A dolly's wheel is driven by this roller, which wears a soft tyre 14 mm inside and 12 mm wide, centred on the wheel's mid-plane. Taking the wheel-side face of a 10 x 19 x 5 mm ball bearing as datum, that mid-plane is 29.7 mm out; from the other side comes the gearmotor's 6 mm shaft, with a flat 0.5 mm deep, ending 8.5 mm beyond the datum toward the wheel. The bearing's inner ring is 12.9 mm across. The tyre is pressed sideways with up to 44 N and transmits 0.24 N m; technicians must be able to pull the roller off with one hand tool, and we need 500 a year.

The tyre overhangs the bearing, so the roller is a stiff stub in one piece. At the bearing's middle the bending is 44 N x 32.2 mm = 1.4 N m. The journal there, 10 mm outside and 6 mm inside, sees 17 MPa, which is little for 303 stainless. That steel turns well and doesn't rust where the tyre is glued.

Bore, journal and tyre seat are turned in one chucking, because any run-out changes the tyre's pressure. The tyre sits on a 14 mm seat against an 18 mm end flange, 6 mm thick, which fixes its place.

A 12.5 mm collar meets only the bearing's inner ring. The journal is 9.99 mm, so it slides out by hand. The 6.02 mm bore is 15 mm deep and takes 14 mm of shaft, with 1 mm left at its end. One M3 set screw, 5.5 mm on the wheel side of the bearing, bears on the flat.

The model, in CadQuery:

```python
"""Roller. z = 0 is the free face of its end flange, and z points to the gearmotor; the brief's datum, the bearing's wheel-side face, is at z = 41.7."""

import cadquery as cq

CHAMFER = 0.5
WHEEL_W = 24
SHIM_T = 1.2
CHEEK_GAP = WHEEL_W + 2 * SHIM_T
CHEEK_T = 10
ROLLER_TYRE_W = 12
PIVOT_COLLAR_L = 5.5
MOTOR_ARM_Y = CHEEK_GAP / 2 + CHEEK_T + PIVOT_COLLAR_L
SHAFT_D = 6
NOSE_BEARING_BORE = 10
NOSE_BEARING_W = 5
NOSE_LIP = 1
ROLLER_END_D, ROLLER_END_L, ROLLER_SEAT_D, ROLLER_COLLAR_D, ROLLER_COLLAR_L = 18, 6, 14, 12.5, 2.5
ROLLER_Y = -ROLLER_TYRE_W / 2 - ROLLER_END_L
ROLLER_SHOULDER = MOTOR_ARM_Y + NOSE_LIP - ROLLER_Y
ROLLER_JOURNAL_D = NOSE_BEARING_BORE - 0.01  # g6: the roller draws out once its set screw is slack
ROLLER_BORE, ROLLER_BORE_L, ROLLER_SCREW_Z = SHAFT_D + 0.02, 15, ROLLER_SHOULDER - 5.5

ROLLER_L = ROLLER_SHOULDER + NOSE_BEARING_W + 0.5

collar = ROLLER_SHOULDER - ROLLER_COLLAR_L
part = (
    cq.Workplane("XY")
    .circle(ROLLER_END_D / 2)
    .extrude(ROLLER_END_L)
    .faces("<Z")
    .edges()
    .chamfer(CHAMFER)
    .faces(">Z")
    .workplane()
    .circle(ROLLER_SEAT_D / 2)
    .extrude(collar - ROLLER_END_L)
    .faces(">Z")
    .edges()
    .chamfer(CHAMFER)
    .faces(">Z")
    .workplane()
    .circle(ROLLER_COLLAR_D / 2)
    .extrude(ROLLER_COLLAR_L)
    .faces(">Z")
    .workplane()
    .circle(ROLLER_JOURNAL_D / 2)
    .extrude(ROLLER_L - ROLLER_SHOULDER)
    .faces(">Z")
    .edges()
    .chamfer(CHAMFER)
    .faces(">Z")
    .workplane()
    .hole(ROLLER_BORE, ROLLER_BORE_L)
)

screw_hole = cq.Workplane("YZ", origin=(0, 0, ROLLER_SCREW_Z)).circle(3 / 2).extrude(ROLLER_SEAT_D)

result = part.cut(screw_hole)
```
